A cross wall behind a storage unit's drives carries the midplane board and meters air to the fans. In mm: x from the unit's middle, y back from the rack's face, z from the underside; points are x/z.
- Front face at y 632, between sides at x ±222.3, floor at z 1.5, removable top panel at z 174.8.
- The sides' top ledges reach in to x ±209.8, z 173.3 to 174.8; their handle cups stand in to x ±214.8 between z 77 and 167.
- Board at y 638, x ±195, up to z 112, fixed at ±6/97, ±122/107, ±188/12, ±188/75, ±82/12, ±82/45, ±12/45, ±140/45, 0/19.
- Its air openings: 116x24 at −121.6/68 and 89.6/68; 60x18 at ±37.75/29.
- Cable plugs need 22x22 at −92/95, 52/95, 160/95; 34x10 at −165/92, −42/92, 108/92.
- Joints: floor and top, x 0, ±150, y 625; sides, y 625, z 21, 56; partitions, −64.7 and 78.9 at z 124, 164; 7.7/122, 7.7/160, ±205/96.
- Two controllers push the board forward, 200 N each.
- Air over the board must not starve its openings.
- 1,500 yearly.

The wall must stay flat under 400 N from two plugs, though a sixth of it is holes. I punch it from 1.2 mm galvanised steel on a turret and bend it on a brake, since 1,500 a year pays for no die.

Flanges turn forward at floor, top and both sides, 13.2 mm deep. They stiffen the edges and take the rivets; those at the sides end at z 68, below the handle cups. The middle can still bow: plain 1.2 mm sheet, held only at floor and top, gives about 2.5 mm under one plug's 200 N a third of the way up. The board and the partitions lessen that by an amount I have not worked out, so the bow must be measured with both controllers pushed home before the wall is released. The top panel comes off only seldom, so its three screws run in M3 collars drawn from the top flange.

Seventeen 4.2 mm holes take self-clinching standoffs, which hold the board 4.8 mm behind the sheet, clear of its solder joints. The air openings repeat those of the board, and the cable plugs get windows of the sizes asked.

Above the board I leave four windows of only 36 x 10 mm, 1,440 mm² in all, because they are not the only way over the top. The gap between wall and board is open along the board's top edge, 390 x 4.8 mm or 1,872 mm², and at the board's two ends, 107 x 4.8 mm or 514 mm² each. About 330 mm² more stays open at each side, round the handle cups. The easy way over the top thus has at most some 5,000 mm² against the 5,568 mm² of the two controller openings. Windows 28 mm high would make it up to 7,590 mm², which may starve them. A foam strip along the board's top edge would then still leave up to 5,720 mm², and be one more piece to glue. The share must still be tested.

The model, in CadQuery:

```python
"""Bulkhead. Carries the midplane; its upper windows are kept small, to send more of the air through the controllers."""

import cadquery as cq

T_CASE = 1.5
T = 1.2
HOLE = 3.2
COLLAR_H = 1.1
CLINCH_D = 4.2
SIDES = (-1, 1)
W, H = 447.6, 176
OUT, IN, ROOF = W / 2, W / 2 - T_CASE, H - T
LEDGE = 14
DIMPLE_H = 6
LINER_X = IN - DIMPLE_H - T_CASE
PITCH = (2 * LINER_X + T) / 3
BULKHEAD_Y = 632
SHELF_X = OUT - 12
PSU_W = 73.5
PSU_PLAY = 0.4
PSU_X = T / 2 + PSU_PLAY + PSU_W / 2
NODE_X = (SHELF_X - T + T / 2) / 2

DIVIDER_RIVET_X = T / 2 + 6.5
DIVIDER_TABS = (124, 164)
TOP_SPOTS = [(x, BULKHEAD_Y - 7) for x in (-150, 0, 150)]
WALL_RIVETS = [(BULKHEAD_Y - 7, 21), (BULKHEAD_Y - 7, 56)]
BULKHEAD_RIVETS = [(7.7, 122), (7.7, 160), (-205, 96), (205, 96)]
DIVIDER_RIVETS = [(s * PITCH / 2 + DIVIDER_RIVET_X, z) for s in SIDES for z in DIVIDER_TABS]
MIDPLANE_HOLES = [(s * x, z) for s in SIDES for x, z in ((6, 97), (122, 107), (188, 75), (188, 12), (82, 12), (12, 45), (82, 45), (140, 45))] + [(0, 19)]
MIDPLANE_WINDOWS = [(s * NODE_X - 16, 68, 116, 24) for s in SIDES] + [(s * PSU_X, 29, 60, 18) for s in SIDES]
DRAWER_PLUGS, DATA_PLUGS = [(x, 95) for x in (-92, 52, 160)], [(x, 92) for x in (-165, -42, 108)]

y, lip = BULKHEAD_Y + T, BULKHEAD_Y - 12


def block(x, y, z):
    """A box between two values on each axis; a single value stands for plus and minus."""
    spans = [v if isinstance(v, tuple) else (-v, v) for v in (x, y, z)]
    return cq.Workplane("XY", origin=tuple(a for a, b in spans)).box(*(b - a for a, b in spans), centered=False)


def fold(axis, outer, inner):
    """A channel open to the front, bent along the axis with an inside radius of one thickness."""
    bends = f"|{axis} and >Y"
    return outer.edges(bends).fillet(2 * T).cut(inner.edges(bends).fillet(T))


def web(places):
    """Places (x, z) on the rear face of the bulkhead; extrusions run forward."""
    return cq.Workplane("XZ", origin=(0, y, 0)).pushPoints(places)


fold_x = OUT - LEDGE - 1
result = (
    fold("X", block(fold_x, (lip, y), (T_CASE, ROOF)), block(fold_x, (lip, BULKHEAD_Y), (T_CASE + T, ROOF - T)))
    .union(block(LINER_X - 1, (BULKHEAD_Y, y), (5, ROOF - 4)))
    .union(fold("Z", block(IN, (lip, y), (8, 68)), block(IN - T, (lip, BULKHEAD_Y), (8, 68))))
)

# Low windows, since air also gets over the board through the gap behind the wall
result = result.cut(web([(s * x, 138) for s in SIDES for x in (36, 150)]).rect(36, 10).extrude(T))
for x, z, w, h in MIDPLANE_WINDOWS:
    result = result.cut(web([(x, z)]).rect(w, h).extrude(T))
result = (
    result.cut(web(DRAWER_PLUGS).rect(22, 22).extrude(T))
    .cut(web(DATA_PLUGS).rect(34, 10).extrude(T))
    .cut(web(MIDPLANE_HOLES).circle(CLINCH_D / 2).extrude(T))
    .cut(web(BULKHEAD_RIVETS + DIVIDER_RIVETS).circle(HOLE / 2).extrude(T))
    .cut(cq.Workplane("XY").pushPoints(TOP_SPOTS).circle(HOLE / 2).extrude(4))
    .cut(cq.Workplane("YZ").pushPoints(WALL_RIVETS).circle(HOLE / 2).extrude(OUT, both=True))
)

# Tapped M3, drawn out of the sheet
result = result.union(
    cq.Workplane("XY", origin=(0, 0, ROOF - T)).pushPoints(TOP_SPOTS).circle(1.5 + T / 2).extrude(-COLLAR_H)
).cut(cq.Workplane("XY", origin=(0, 0, ROOF)).pushPoints(TOP_SPOTS).circle(1.5).extrude(-4))
```
